On our ankle trainer the calf cradle hinges on the ankle axis and can be lifted 10 degrees for cleaning. Design the stop that guides it, ends its travel and carries the leg when it is down.

One sits on each arm plate, 92 mm along the arm from the ankle axis and 53 mm below it, at a 6.4 mm hole that is open from outside. Measured from the machine's middle plane, the arm plate runs from 79.8 to 81.8 mm and the cradle's wall from 73 to 75 mm. The cradle has an arc slot there, 10.5 mm wide and centred on the ankle axis. The wall must not spring off sideways, nor be clamped.

A leg puts 150 N on the cradle, 233 mm from the axis, and can add 28 N m about that axis when its foot pushes against the footrest; assume that one side may take it all. The drive lies further in and reaches out to 62.5 mm at most beside the hole, so stay outside 65 mm once fitted. It has to go in after the cradle is in place. Indoors, 4,000 a year.

The stop sits 106 mm from the axis, so the leg loads it with (150 x 233 + 28,000) / 106 = 594 N if one side takes everything.

A 10 mm round shank runs in the 10.5 mm slot. It is 7.1 mm long: 6.8 mm from the arm plate to the wall's inner face, plus 0.3 mm so that the head clears the wall and its coating. An M6 screw from outside pulls it against the arm plate, and the wall stays free.

The wall bears 5.8 mm from that plate. Round the M6 thread the section gives 594 x 5.8 / 85 mm³ = 41 MPa, so steel has ample reserve.

The head is 14 mm across flats and 3 mm thick. It overlaps the slot by 1.75 mm on each side, which keeps the wall from springing off, and ends at 69.7 mm, clear of the drive. Because it is a hexagon, a spanner holds it from inside. The stud also goes in from there, through the slot: at 10.1 mm overall it reaches in to 62.9 mm on the way, and passes the drive by at least 0.4 mm. I turn the stud from free-cutting hexagon bar, tap it through and zinc plate it.

CAD program (build123d, mm):

```python
"""Guide stud. z = 0 is the head's inner face, 72.7 mm from the machine's middle plane; the shank points outward along +z."""

from build123d import *

SHEET = 2
SIDE_PLAY = 0.2
BUSH_T = 1
STAND_Y = 85  # outer faces
ARM_Y = STAND_Y - SHEET - BUSH_T - SIDE_PLAY
CRADLE_Y = 75
SLEEVE_HEAD = 3
STUD_D = 10
STUD_AF = 14
STUD_L = ARM_Y - CRADLE_Y + 0.3  # the heads stand clear of the cradle's coat
EDGE = 0.5  # lead-in chamfer
UP = (Align.CENTER, Align.CENTER, Align.MIN)
d = STUD_D
length = STUD_L
across = STUD_AF
thread = 6
edge = EDGE

with BuildPart() as sleeve:
    with BuildSketch():
        RegularPolygon(across / 2, 6, major_radius=False)
    extrude(amount=-SLEEVE_HEAD)
    Cylinder(d / 2, length, align=UP)
    chamfer(sleeve.edges().group_by(Axis.Z)[-1], edge)
    Hole(thread / 2)

result = sleeve.part
```
